- Base of a display stand: it closes the pedestal from below, carries the battery, and glows as a line round the foot.
- Datum: the middle of the plate; x along the stand.
- The pedestal's walls stand on it: an octagon of 156 x 96 mm with corners cut by 22 mm.
- Tapping screws of 2.9 x 13 mm come from below, into printed posts at (±50, ±42.5) and into the battery's cradle at (-25, ±24.5).
- Two light strips, 80 x 8 mm, are stuck on top at y = ±38.
- Eight feet, 10 mm across and 3 mm high, are stuck underneath at (±40, ±43) and (±72, ±20).
- Load: about 1 kg in all, on a table indoors.
- Made 100 times a year.

The plate has to guide light from its face to its edge, so it is tinted acrylic. A laser cuts outline and holes in one pass, and leaves the edge clear without polishing.

It is 157 x 97 mm, which puts its edge 0.5 mm outside the pedestal's walls all round. The glowing line can then be seen from above, and the outer feet still lie wholly on the plate: they reach y = 48, and the edge is at 48.5.

At 5 mm thick it gives a clear band of light and leaves 8 mm of each screw for the post. The six holes are 3.6 mm for 2.9 mm screws, since printed posts scatter and acrylic cracks if a screw presses sideways in its hole. The screw heads are 2.4 mm high and stay off the table behind the 3 mm feet, so no countersinks weaken the plate.

The part in build123d (millimetres):

```python
"""Light plate."""

import math
from build123d import *

CUT = Mode.SUBTRACT
FAR = 120
TAPPING_CLEAR = 3.3
LIGHT_T = 5
BODY = (156, 96, 22)
POSTS = [(x * 50, y * 42.5) for x in (-1, 1) for y in (-1, 1)]
BATTERY_X = -25
CRADLE_SCREW_Y = 24.5


def both(half):
    return -half, half


def figure(corners=(), discs=(), at=(0, 0)):
    """An outline through corners (u, v) or (u, v, radius), joined with discs (u, v, radius)."""
    with BuildSketch() as sketch:
        if corners:
            Polygon(*[corner[:2] for corner in corners], align=None)
            for u, v, radius in (corner for corner in corners if len(corner) == 3):
                fillet(sketch.vertices().sort_by_distance((u, v, 0))[0], radius)
        for u, v, radius in discs:
            with Locations((u, v)):
                Circle(radius)
    return Pos(*at) * sketch.sketch


def prism(sketch, axis, span, mode=Mode.ADD):
    """Extrudes a sketch over a span of the axis; its (u, v) are (y, z) along X, (x, z) along Y and (x, y) along Z."""
    start, end = sorted(span)
    plane, way = {"X": (Plane.YZ.offset(start), (1, 0, 0)), "Y": (Plane.XZ.offset(-start), (0, 1, 0)), "Z": (Plane.XY.offset(start), (0, 0, 1))}[axis]
    return extrude(plane * sketch, end - start, dir=way, mode=mode)


def rods(diameter, axis, places, span, mode=Mode.ADD):
    prism(figure(discs=[(u, v, diameter / 2) for u, v in places]), axis, span, mode)


def holes(diameter, axis, places, span=both(FAR)):
    rods(diameter, axis, places, span, CUT)


def octagon(sizes, inset=0.0):
    length, width, cut = sizes
    x, y, cut = length / 2 - inset, width / 2 - inset, cut - inset * (2 - math.sqrt(2))
    return figure([(x, y - cut), (x - cut, y), (cut - x, y), (-x, y - cut), (-x, cut - y), (cut - x, -y), (x - cut, -y), (x, cut - y)])


CRADLE_SCREWS = [(BATTERY_X, y) for y in both(CRADLE_SCREW_Y)]

with BuildPart() as plate:
    prism(octagon(BODY, -0.5), "Z", (0, LIGHT_T))
    holes(TAPPING_CLEAR + 0.3, "Z", POSTS + CRADLE_SCREWS)

result = plate.part
```
